Main block of a pin grinding fixture; 600 a year, in grit. x from the pin's line, y from the front face, z from the underside.
- Two spindles at x ±11.25, z 69. Bearings 8 x 16 x 5 at y 0–5 and 38–43, the clamp pushes the rollers apart with up to about 50 N each, at y −24. Snap rings SB 16 back the front outer rings and the 1.7 mm wave springs that push the rear ones.
- Pins of 0.5–10 mm lie along x 0, centres at z 71.1–80.7, and slide in and out at the front, under the clamp.
- Rear: crank sleeve Ø21 at x −9.5, z 33.6, its shaft reaching 20.6 deep; locked at y 38. Tensioner screw M5 at x 26, z 50.
- Front: sliding post Ø10 at x −2, z 33.6, up to 19.5 deep; locked at y 10. Clamp bracket, x 25–44.5, slides upright on a DIN 508 M5 x 6 nut at x 38.5.
- Top: M6 screw at x 26.5, y 26.5 clamps the rear stop's arm. The arm's keel, 2.4 mm wide, hangs over x 0 down to z 70.1, at y 21.5–31.5.
- Below: M5 screws at x −7.5 and 27.5, y 10.5 and 28.5; Ø4 dowels at x −17.5 and 37.5, y 19.5.

Everything has to stay square to two spindles, so I mill one block of C45, 72.5 x 43 x 79.5 mm. Each 16 mm spindle bore runs straight through, so both its seats are cut on one axis. Two grooves per bore take the snap rings.

The pins need a channel along the top. A vee 8.5 mm deep clears a 10 mm pin by 1.8 mm and leaves 1.4 mm of wall to the bearing seats. A 0.5 mm pin would touch the bottom of that vee, so a 3.5 mm wide relief goes down to 10 mm. That also leaves 0.6 mm under the stop arm's keel. The thin wall is why the seats are bored last.

The bracket lies in a 20 mm channel with 0.25 mm a side, with a DIN 650 size 6 T-slot in its floor. The post bore is 19.5 mm deep and the sleeve bore 21.5 mm, which leaves 2 mm between their ends. Both locks are M5 threads from the left side. The underside is ground; the other outside faces are blackened.

The model, in OpenSCAD:

```openscad
// Body.

$fn = 96;

eps = 0.01;
EDGE = 0.5;
SLIP = 0.03;
BASE_X = 10;
BASE_Y = 10.5;
FOOT_SCREWS = [for (x = [-17.5, 17.5], y = [0, 18]) [x, y]];
// keep the rollers square to the base
DOWELS = [for (x = [-27.5, 27.5]) [x, 9]];
DOWEL_D = 4;
DOWEL_L = 10;
DOWEL_IN = 6;
BODY_X0 = -25;
BODY_X1 = 47.5;
BODY_L = 43;
BODY_H = 79.5;
BEVEL = 7.3;
// the bracket lies in it with 0.25 of room a side
CHANNEL_X = 24.75;
CHANNEL_W = 20;
CHANNEL_Y = 4.5;
// the vee is kept shallow, for 1.4 of wall at the bearing seats
VEE_DEPTH = 8.5;
RELIEF_W = 3.5;
RELIEF_DEPTH = 10;
// DIN 650 T-slot 6
T_X = 38.5;
T_NECK = 6;
T_LIP = 6;
T_W = 11;
T_H = 5;
SIDE_UP = 33.6;
POST_LOCK_Y = 10;
SLEEVE_LOCK_Y = 38;
LOCK_SINK_D = 6.2;
// thread depths
FOOT_TAP = 12;
ARM_TAP = 10;
JOCKEY_TAP = 8;
ROLLER_X = 11.25;
ROLLER_UP = 69;
BEARING_D = 16;
BEARING_W = 5;
WAVE_GAP = 1.7;
SNAP_D = 16.6;
SNAP_T = 1.2;
SNAP_GROOVE = 1.3;
// the grooves' inner walls
SNAP_FRONT = BEARING_W + SNAP_T;
SNAP_REAR = BODY_L - BEARING_W - WAVE_GAP - SNAP_T;
SLEEVE_X = -9.5;
SLEEVE_D = 21;
SLEEVE_BORE_L = 21.5;
JOCKEY_X = 26;
JOCKEY_UP = 50;
ARM_Y = 26.5;
ARM_SCREW_X = 26.5;
POST_X = -2;
POST_D = 10;
POST_BORE_L = 19.5;

// rotations that point a bore along an axis
UP = [0, 0, 0];
DOWN = [180, 0, 0];
REARWARD = [-90, 0, 0];
FORWARD = [90, 0, 0];
INWARD = [0, 90, 0];

// a bore that opens the face at its start
module bore(at, way, d, depth) {
    translate(at) rotate(way) translate([0, 0, -eps])
        cylinder(d = d, h = depth + eps);
}

module snap_groove(x, y) {
    translate([x, y, ROLLER_UP]) rotate(REARWARD)
        cylinder(d = SNAP_D, h = SNAP_GROOVE);
}

module lock_hole(y, depth) {
    at = [BODY_X0, y, SIDE_UP];
    bore(at, INWARD, 5, depth);
    // 90 degree countersink
    translate(at) rotate(INWARD) translate([0, 0, -eps])
        cylinder(r1 = LOCK_SINK_D / 2 + eps, r2 = 0, h = LOCK_SINK_D / 2 + eps);
}

// front view: bevelled corner, vee and its relief
module profile() {
    difference() {
        polygon([
            [BODY_X0, 0], [BODY_X1, 0], [BODY_X1, BODY_H], [VEE_DEPTH, BODY_H], [0, BODY_H - VEE_DEPTH],
            [-VEE_DEPTH, BODY_H], [BODY_X0 + BEVEL, BODY_H], [BODY_X0, BODY_H - BEVEL]
        ]);
        translate([0, BODY_H])
            square([RELIEF_W, 2 * RELIEF_DEPTH], center = true);
    }
}

// top view: chamfered uprights, bracket channel and T-slot
module plan() {
    difference() {
        polygon([
            [BODY_X0 + EDGE, 0],
            [CHANNEL_X - EDGE, 0], [CHANNEL_X, EDGE], [CHANNEL_X, CHANNEL_Y],
            [CHANNEL_X + CHANNEL_W, CHANNEL_Y], [CHANNEL_X + CHANNEL_W, 0],
            [BODY_X1 - EDGE, 0], [BODY_X1, EDGE],
            [BODY_X1, BODY_L - EDGE], [BODY_X1 - EDGE, BODY_L],
            [BODY_X0 + EDGE, BODY_L], [BODY_X0, BODY_L - EDGE],
            [BODY_X0, EDGE]
        ]);
        translate([T_X - T_NECK / 2, CHANNEL_Y - eps])
            square([T_NECK, T_LIP + 2 * eps]);
        translate([T_X - T_W / 2, CHANNEL_Y + T_LIP])
            square([T_W, T_H]);
    }
}

module body() {
    difference() {
        intersection() {
            translate([0, BODY_L + eps, 0]) rotate([90, 0, 0])
                linear_extrude(BODY_L + 2 * eps) profile();
            translate([0, 0, -eps])
                linear_extrude(BODY_H + 2 * eps) plan();
        }
        for (x = [-ROLLER_X, ROLLER_X]) {
            bore([x, 0, ROLLER_UP], REARWARD, BEARING_D, BODY_L + eps);
            snap_groove(x, SNAP_FRONT - SNAP_GROOVE);
            snap_groove(x, SNAP_REAR);
        }
        bore([JOCKEY_X, BODY_L, JOCKEY_UP], FORWARD, 5, JOCKEY_TAP);
        bore([SLEEVE_X, BODY_L, SIDE_UP], FORWARD, SLEEVE_D, SLEEVE_BORE_L);
        bore([POST_X, 0, SIDE_UP], REARWARD, POST_D, POST_BORE_L);
        lock_hole(POST_LOCK_Y, POST_X - BODY_X0);
        lock_hole(SLEEVE_LOCK_Y, SLEEVE_X - BODY_X0);
        bore([ARM_SCREW_X, ARM_Y, BODY_H], DOWN, 6, ARM_TAP);
        for (p = FOOT_SCREWS)
            bore([p.x + BASE_X, p.y + BASE_Y, 0], UP, 5, FOOT_TAP);
        for (p = DOWELS)
            bore([p.x + BASE_X, p.y + BASE_Y, 0], UP, DOWEL_D + SLIP, DOWEL_L - DOWEL_IN + 1);
    }
}

body();
```
